Design the front cover of a filament feeder. X, Y start at the motor axis, Y along the filament; Z at the housing joint, toward the motor. It may reach Z −16.

- Housing: 38 mm square, corners R3.5, the one at −X, −Y cut back to R21; 5 mm sockets, 1.7 deep, round M3 screws at (∓15.5, ±15.5), the second slotted along the diagonal.
- Wheels: at (−7.6, 5.35) and (7.3, 5.35), the second moving 0.95 along X. Gears 16 mm to Z −4.9, grip rings 14.1 to −8.3, noses 11 to −10, screw heads 7 to −11.75. Support the first head.
- Pinion bearing: 6 × 2.5 mm, (−9.1, −5.25), rear face Z −8.6, 24 N.
- Filament: 1.75 mm, X 0, Z −7.1, some of it soft. Inlet collet 6.5 × 5.5 for 4 mm tube, outer face Y −15.6. Outlet tube 4 × 7.2, ending at Y 18.8; unloading pulls it inward with 50 N.

It must come off by hand. 300,000 a year.

A shell of about 1.5 mm, 13.5 mm deep, injection moulded in PA6-GF30, holds everything in front of the joint. It parts at its rim. One slide forms the inlet bore and the other the outlet bore, both on one axis.

Soft filament buckles where it is free, so the inlet guide runs to 4.6 mm before the wheels' centreline and the outlet starts 5.3 mm after it. Both guides are cut back round the wheels. The outlet tube stands on a full ring, 3 mm in bore and 1 mm thick, which carries the pull of unloading.

A 7.1 mm socket steadies the fixed wheel's screw head. The pinion's bearing presses between six crush ribs, 5.8 mm across.

Two spigots round the motor screws locate the cover. Their ribs grip lightly, and a pry notch near each helps it off; the screws do the clamping.

CAD program (CadQuery, mm):

```python
"""Cover."""

from math import cos, radians, sin, sqrt, tan

import cadquery as cq


def polar(radius, angle):
    return radius * cos(radians(angle)), radius * sin(radians(angle))


DRAFT = 1
SLOPE = tan(radians(DRAFT))
WALL = 1.5
MOTOR_PITCH, SCREW_HOLE = 43.85, 3.3
DIAGONAL = (135, -45)
SCREWS = [polar(MOTOR_PITCH / 2, a) for a in DIAGONAL]
MODULE = 0.5
GEAR_TEETH = 30
PINION_TEETH = 12
PINION_CENTRES = 10.7
REDUCTION = polar(MODULE * (GEAR_TEETH + PINION_TEETH) / 2, 210)
WHEEL_X, CLOSING = 7.6, 0.3  # hard filament holds each wheel at WHEEL_X; empty or on TPU, the moving one closes onto its stop
WHEEL_Y = REDUCTION[1] + sqrt(PINION_CENTRES**2 - (WHEEL_X + REDUCTION[0]) ** 2)
FIXED, MOVING = (-WHEEL_X, WHEEL_Y), (WHEEL_X - CLOSING, WHEEL_Y)
SMALL_BEARING = (3, 6, 2.5)
PRESS = 0.08
LIGHT_PRESS = 0.03
RIB_D, CRUSH = 0.8, 0.2  # crush ribs, and the interference over them
JOURNAL_Z = -8.6
WHEEL_Z, FILAMENT_Z = -0.4, -7.1
FLANGE_H, COVER_H = 7, 13.5
WHEEL_H = 9.6
GRIP_MODULE = 0.3
GRIP_TEETH = 45
GRIP_D = GRIP_MODULE * (GRIP_TEETH + 2)
HEAD_D = 7
SIDE, CORNER_R, CUT_BACK_R = 38, 3.5, 21
SPIGOT_D, SPIGOT_H, SPIGOT_FIT, SPIGOT_CRUSH = 5, 1.5, 0.02, 0.06  # a light fit, so that the cover comes off by hand
DOME_R, DOME_AT = 18.4, (0.3, 0.3)  # set off toward the moving wheel
NOTCH_W, NOTCH_Y, NOTCH_Z = 10, -15.6, -2.2
TUBE_D, BORE_D, TUBE_L, INLET_END, OUTLET_Y = 4, 2, 7.2, -4.5, 18.8
GUIDE_GAP, GUIDE_Z = 4.6, -5.3
TUBE_MOUTH_D, TUBE_SHOULDER = 3, 1  # the outlet tube stands on a full ring of this bore and thickness
SOCKET_D, SOCKET_Z = HEAD_D + 0.1, WHEEL_Z - WHEEL_H - 0.4  # holds the head of the fixed wheel's axle screw
PRY_AT, PRY_NOTCH = [(-13.5, SIDE / 2), (13.5, -SIDE / 2)], (3, 1.8, 1.8)
COLLET_D = 6.5
COLLET_L = 5.5
BOSS_W, BOSS_Z, INLET_BOSS_Y, OUTLET_BOSS_Y = 6.6, -3.7, -2.5, OUTLET_Y - TUBE_L - TUBE_SHOULDER


def cylinder(centre, radius, bottom, top):
    return cq.Workplane("XY", origin=(*centre, bottom)).circle(radius).extrude(top - bottom)


def cone(centre, bottom_radius, top_radius, bottom, top):
    return cq.Workplane(obj=cq.Solid.makeCone(bottom_radius, top_radius, top - bottom, cq.Vector(*centre, bottom)))


def drafted_box(centre, width, length, bottom, top, neutral, radius=0):
    """Box that narrows upward and has its given size at the neutral level."""
    grow = SLOPE * (neutral - bottom)
    section = cq.Sketch().rect(width + 2 * grow, length + 2 * grow)
    if radius:
        section = section.vertices().fillet(radius + grow)
    return cq.Workplane("XY", origin=(*centre, bottom)).placeSketch(section).extrude(top - bottom, taper=DRAFT)


def ribbed(centre, z, height, diameter, oversize, crush, turn=0):
    """A moulded peg, or an undersize seat, with six crush ribs that keep it tight however it scatters."""
    way = 1 if crush > 0 else -1
    plane = cq.Workplane("XY", origin=(*centre, z))
    body = plane.circle((diameter + oversize) / 2).extrude(height)
    ribs = (
        cq.Workplane("XY", origin=(*centre, z))
        .polarArray((diameter + crush - way * RIB_D) / 2, turn, 360, 6)
        .circle(RIB_D / 2)
        .extrude(height)
    )
    return body.union(ribs) if way > 0 else body.cut(ribs)


def outline(inset=0):
    """Square of housing and cover, with one corner cut back."""
    half, corner, cut_back = SIDE / 2 - inset, CORNER_R - inset, CUT_BACK_R - inset
    return (
        cq.Workplane("XY")
        .moveTo(half, corner - half)
        .lineTo(half, half - corner)
        .tangentArcPoint((-corner, corner))
        .lineTo(corner - half, half)
        .tangentArcPoint((-corner, -corner))
        .lineTo(-half, cut_back - half)
        .tangentArcPoint((cut_back, -cut_back))
        .lineTo(half - corner, -half)
        .tangentArcPoint((corner, corner))
        .close()
    )


def cover_block():
    """The cover's outside: flange, raised round face, outlet boss and the notch for the collet."""
    flange = outline().extrude(-FLANGE_H, taper=DRAFT)
    dome = cone(DOME_AT, DOME_R - SLOPE * (COVER_H - FLANGE_H), DOME_R, -COVER_H, -FLANGE_H)
    block = flange.union(dome).faces("<Z").edges().fillet(1.5)
    boss = (
        cq.Workplane("XZ", origin=(0, OUTLET_BOSS_Y, FILAMENT_Z))
        .circle(BOSS_W / 2)
        .extrude(OUTLET_BOSS_Y - OUTLET_Y)
    )
    notch = drafted_box((0, NOTCH_Y - NOTCH_W / 2), NOTCH_W, NOTCH_W, NOTCH_Z - COVER_H, NOTCH_Z, NOTCH_Z)
    return block.union(boss).cut(notch)


def filament_path(out=SIDE / 2):
    """The inlet and the outlet bore, each from outside the cover to the end of its guide."""
    collet, tube, bore = (COLLET_D - PRESS) / 2, TUBE_D / 2, BORE_D / 2
    seat, tube_end = NOTCH_Y + COLLET_L, OUTLET_Y - TUBE_L
    inlet = [(collet, -out), (collet, seat), (tube + 0.15, seat), (tube + 0.05, INLET_END), (bore + 0.1, INLET_END + 1),
             (bore, WHEEL_Y - GUIDE_GAP + 0.2)]
    outlet = [(TUBE_MOUTH_D / 2, OUTLET_BOSS_Y - 0.2), (TUBE_MOUTH_D / 2, tube_end), (tube - PRESS / 2, tube_end), (tube - PRESS / 2, out)]
    return [
        cq.Workplane("XY", origin=(0, 0, FILAMENT_Z))
        .polyline([(0, wall[0][1]), *wall, (0, wall[-1][1])])
        .close()
        .revolve(360, (0, 0, 0), (0, 1, 0))
        for wall in (inlet, outlet)
    ]


roof = WALL - COVER_H
room = outline(WALL).extrude(GUIDE_Z, taper=DRAFT)
for x, y in SCREWS:
    room = room.cut(drafted_box((x * 1.1, y * 1.1), 10, 10, GUIDE_Z, 0, 0, CORNER_R))
room = room.union(cone(DOME_AT, DOME_R - WALL - SLOPE * (GUIDE_Z - roof), DOME_R - WALL, roof, GUIDE_Z))

# Filament guides, cut back to the grip rings; the top of the outlet's is cut back to the wheel gears
inlet, outlet = (4.4, -SIDE, WHEEL_Y - GUIDE_GAP), (BOSS_W, OUTLET_BOSS_Y, SIDE)
for guides, top, wheel_d in [((inlet, outlet), GUIDE_Z, GRIP_D + 0.8), ((outlet,), BOSS_Z, MODULE * (GEAR_TEETH + 2) + 0.6)]:
    for width, start, end in guides:
        guide = drafted_box((0, (start + end) / 2), width, end - start, roof, top, FILAMENT_Z)
        for wheel in (FIXED, MOVING):
            guide = guide.cut(
                cone(wheel, wheel_d / 2 - SLOPE * (FILAMENT_Z - roof), wheel_d / 2 + SLOPE * (top - FILAMENT_Z), roof, top)
            )
        room = room.cut(guide)

# Bosses round the inlet tube, the collet and the notch
for width, start, end, top in [(BOSS_W, -SIDE, INLET_BOSS_Y, BOSS_Z), (COLLET_D + 2.6, -SIDE, NOTCH_Y + COLLET_L + 1.2, NOTCH_Z),
                               (NOTCH_W + 2 * WALL, -SIDE, NOTCH_Y + WALL, 0)]:
    room = room.cut(drafted_box((0, (start + end) / 2), width, end - start, roof, top, roof, 0.6))

room = (
    room.cut(cylinder(REDUCTION, SMALL_BEARING[1] / 2 + WALL, roof, JOURNAL_Z))
    .cut(cylinder(FIXED, SOCKET_D / 2 + WALL, roof, SOCKET_Z))
    .union(cylinder(FIXED, SOCKET_D / 2, roof, SOCKET_Z))
    .union(cone(FIXED, SOCKET_D / 2, SOCKET_D / 2 + 0.2, SOCKET_Z - 0.2, SOCKET_Z))
)

cover = cover_block().cut(room)

# Seat of the pinion's small bearing, and spigots round the motor screws
cover = cover.cut(ribbed(REDUCTION, JOURNAL_Z, -SMALL_BEARING[2], SMALL_BEARING[1], -LIGHT_PRESS, -CRUSH))
cover = cover.cut(cylinder(REDUCTION, SMALL_BEARING[1] / 2 - 0.6, JOURNAL_Z - SMALL_BEARING[2] - 0.3, JOURNAL_Z))
for screw in SCREWS:
    # two ribs bear on the flats of the housing's slot
    cover = cover.union(ribbed(screw, 0, SPIGOT_H, SPIGOT_D, SPIGOT_FIT, SPIGOT_CRUSH, DIAGONAL[1] + 90))
for screw in SCREWS:
    cover = cover.cut(cylinder(screw, SCREW_HOLE / 2, -COVER_H, COVER_H))
cover = cover.cut(cq.Workplane("XY").pushPoints(PRY_AT).box(*PRY_NOTCH))

# Pip on the inlet guide, and notch in the edge of the tube's boss
cover = cover.union(cylinder((0, -0.6), 0.45, GUIDE_Z, GUIDE_Z + 0.6))
cover = cover.cut(cq.Workplane("XY", origin=(0, INLET_BOSS_Y, BOSS_Z)).box(1, 1.4, 0.8))
for path in filament_path():
    cover = cover.cut(path)

result = cover
```
